- Needed: the wall between the stator and brake compartments of a servo motor, which also carries the brake and lets the power wires out. 20,000 a year.
- Datum: front joint face, z = 0, plus toward the shaft end; y is up.
- Housings in front and behind: bores 74 H7, 67.5 mm deep in front and 5 mm behind, end faces 7 mm apart; both joints sealed. Outside, both are 80 mm square, with the corners beyond the 52 mm wide faces cut back to a 79 mm circle.
- Four M4 tie screws at (-21.5, 35.5) and every 90 degrees.
- Shaft: 21 mm, turning.
- Brake: 68 mm body against z = -7, 4 N m. Three M3 screws at 30.5 mm radius, at 60, 180 and 300 degrees from x, reach 4 mm past its face. Its two wires leave that face at (-8.5, 26) and (-6.7, 26).
- In front, a connection board of 24 to 33 mm radius lies at z = 0.9 to 2.5; its live solder tails reach z = 0.3 at 30.5 mm radius.
- Six 1.5 mm cores leave at the top in a row of 3 mm pitch, sealed by rubber. An outlet cap sits at y = 40, with M2.5 screws at x = ±16.5, z = -4.2, reaching 4 mm deep.
- One core ends in an M3 earth terminal.

Two registers, a brake seat and a wire passage in a piece 15 mm long call for a casting: A380, die cast, then turned from both sides.

The web is 4 mm thick and lies against the brake, so the M3 screws get their full 4 mm of thread. Its front is 3 mm below the joint face, which keeps 3.3 mm of air to the live solder tails. A 27 mm bore clears the shaft by 3 mm all round.

Each register is 4 mm long with an O-ring groove. The rear one is bored to 68.06 mm and centres the brake.

At the top the rim is milled flat. A slot of 20 x 3.2 mm takes the row of six cores and their rubber, and runs down into a window in the web, where the brake's wires come through. The cap's threads are blind, so they open no path inward. The earth screw has its own 2 mm boss, which must be kept free of paint for contact; so must both joint faces, since they earth the housings.

The model, in CadQuery:

```python
"""Intermediate plate."""

import math
import cadquery as cq

FRAME = 80
PLATE_T = 7  # between the joint faces
FACE_W = 52
ROOT_D = 79  # the corners are cut back to this circle
TIE_AT = (-21.5, 35.5)
TIE_HOLE = 4.5
M3 = 3
STOCK = 0.5  # left on machined faces
DRAFT = 1.5
CORE_DRAFT = 3
CAST_R = 1
ROOT_R = 0.6
LEAD_IN = 0.5
WEB_T = 4
REGISTER_D = 74  # H7
REGISTER_L = 4
REGISTER_WALL = 3
REGISTER_PLAY = 0.06
RING_AT = 1.7  # from the shoulder
RING_GROOVE_W = 2
RING_GROOVE_DEPTH = 1.2
PLATE_BORE = 27
WINDOW = (21, 23.5, 33)  # width, from, to
LEAD_SLOT = (20, 3.2)
SLOT_FLOOR_Y = 28
EARTH_AT = (20, -2)
EARTH_BOSS = (7.5, 2)
BRAKE_D = REGISTER_D - 2 * REGISTER_WALL
BRAKE_POLE_R = 30.5  # circle of the brake's screws
POWER_CAP = (21, 42, 12)
POWER_CAP_SCREW_AT = (6.3, 16.5)


def slope(degrees):
    return math.tan(math.radians(degrees))


def pinwheel(point):
    x, y = point
    return [(x, y), (-y, x), (-x, -y), (y, -x)]


def revolved(points):
    """A solid of revolution about Z from a closed contour of (radius, z)."""
    return cq.Workplane("XZ").polyline(points).close().revolve(360, (0, 0, 0), (0, 1, 0))


def drafted(sketch, top, depth, draft):
    """A prism down from top that narrows with the draft."""
    rim = sketch.reset().faces().val().outerWire()
    foot = rim.offset2D(-depth * slope(draft), "intersection")[0]
    wires = [rim.moved(cq.Location((0, 0, top))), foot.moved(cq.Location((0, 0, top - depth)))]
    return cq.Workplane(obj=cq.Solid.makeLoft(wires, True))


def frame_outline(corner=1.2):
    """The cross of four faces with its corners cut back to a circle."""
    return (
        cq.Sketch()
        .rect(FRAME, FACE_W)
        .rect(FACE_W, FRAME)
        .circle(ROOT_D / 2)
        .clean()
        .reset()
        .vertices()
        .fillet(corner)
    )


PLATE_PARTING = STOCK
WEB_Z = WEB_T - PLATE_T
CAP_THREAD = (2.5, 5.5)  # size, depth
CAP_TAP_DRILL = (2.05, 6.7)
PLATE_TOP = FRAME / 2  # milled flat under the outlet
CAP_HOLES = [(side * POWER_CAP_SCREW_AT[1], PLATE_TOP, POWER_CAP_SCREW_AT[0] - POWER_CAP[0] / 2) for side in (-1, 1)]


def register():
    """The front spigot, with its lead-in and ring groove."""
    r = (REGISTER_D - REGISTER_PLAY) / 2
    groove_r = REGISTER_D / 2 - RING_GROOVE_DEPTH
    z0, z1 = RING_AT - RING_GROOVE_W / 2, RING_AT + RING_GROOVE_W / 2
    return revolved([
        (0, 0), (r, 0), (r, z0), (groove_r, z0), (groove_r, z1), (r, z1),
        (r, REGISTER_L - LEAD_IN), (r - LEAD_IN, REGISTER_L), (0, REGISTER_L),
    ])


# the outline, with the outlet's seat, machined on both joint faces and the top
seat = (
    cq.Sketch()
    .push([(0, PLATE_TOP + STOCK - 1.5)])
    .rect(FACE_W - 3, 3)
    .reset()
    .vertices()
    .fillet(1)
)
plate = (
    drafted(frame_outline(), PLATE_PARTING, PLATE_T + 2 * STOCK, DRAFT)
    .union(drafted(seat, PLATE_PARTING, PLATE_T + 2 * STOCK, DRAFT))
    .intersect(cq.Workplane("XY").box(FRAME, FRAME, PLATE_T).translate((0, 0, -PLATE_T / 2)))
)

# spigots
spigot = register()
plate = plate.union(spigot).union(spigot.mirror("XY").translate((0, 0, -PLATE_T)))

# front pocket, as cast
ring = REGISTER_D / 2 - REGISTER_WALL
pocket = revolved([
    (0, REGISTER_L), (ring + 1.2, REGISTER_L), (ring + 0.5, REGISTER_L - 1), (ring + 0.1, WEB_Z), (0, WEB_Z),
]).faces("<Z").edges().fillet(CAST_R)
plate = plate.cut(pocket)

# bore, and the brake's pilot behind it
back = -PLATE_T - STOCK
plate = plate.cut(revolved([(0, WEB_Z), (PLATE_BORE / 2 + 0.3, WEB_Z), (PLATE_BORE / 2, back), (0, back)]))
pilot_r, pilot_end = (BRAKE_D + REGISTER_PLAY) / 2, -PLATE_T - REGISTER_L
plate = plate.cut(revolved([
    (0, -PLATE_T), (pilot_r, -PLATE_T), (pilot_r, pilot_end + LEAD_IN),
    (pilot_r + 2 * LEAD_IN, pilot_end - LEAD_IN), (0, pilot_end - LEAD_IN),
]))

# earth boss
boss_r, boss_h = EARTH_BOSS[0] / 2, EARTH_BOSS[1]
boss = revolved([
    (0, WEB_Z), (boss_r + boss_h * slope(DRAFT), WEB_Z), (boss_r, WEB_Z + boss_h), (0, WEB_Z + boss_h),
]).translate((*EARTH_AT, 0))
plate = (
    plate.union(boss)
    .edges(cq.selectors.BoxSelector(
        (EARTH_AT[0] - 5, EARTH_AT[1] - 5, WEB_Z - 0.1),
        (EARTH_AT[0] + 5, EARTH_AT[1] + 5, WEB_Z + 0.1),
        boundingbox=True,
    ))
    .fillet(ROOT_R)
)

# for the brake's leads
window = (
    cq.Sketch()
    .circle(WINDOW[2] - 0.4)
    .push([(0, WINDOW[1] + FRAME / 2)])
    .rect(WINDOW[0], FRAME, mode="i")
    .reset()
    .vertices()
    .fillet(1.5)
)
plate = plate.cut(drafted(window, WEB_Z, WEB_T + STOCK, CORE_DRAFT + 1))

# tie rods, brake screws and earth screw
front = cq.Workplane("XY", origin=(0, 0, REGISTER_L))
plate = plate.copyWorkplane(front).pushPoints(pinwheel(TIE_AT)).hole(TIE_HOLE)
plate = plate.copyWorkplane(front).polarArray(BRAKE_POLE_R, 60, 360, 3).hole(M3)
plate = plate.copyWorkplane(front).pushPoints([EARTH_AT]).hole(M3)

# threads for the power cap, with the point of a 140 degree drill
thread_r, thread_depth = CAP_THREAD[0] / 2, CAP_THREAD[1]
drill_r, drill_depth = CAP_TAP_DRILL[0] / 2, CAP_TAP_DRILL[1]
for point in CAP_HOLES:
    plate = plate.cut(
        cq.Workplane("XY", origin=point)
        .polyline([
            (0, 0), (thread_r, 0), (thread_r, -thread_depth), (drill_r, -thread_depth),
            (drill_r, -drill_depth), (0, -drill_depth - drill_r * slope(20)),
        ])
        .close()
        .revolve(360, (0, 0, 0), (0, 1, 0))
    )

# lead slot
plate = plate.cut(
    cq.Workplane("XZ", origin=(0, PLATE_TOP, -PLATE_T / 2))
    .slot2D(*LEAD_SLOT)
    .extrude(PLATE_TOP - SLOT_FLOOR_Y)
)

result = plate
```
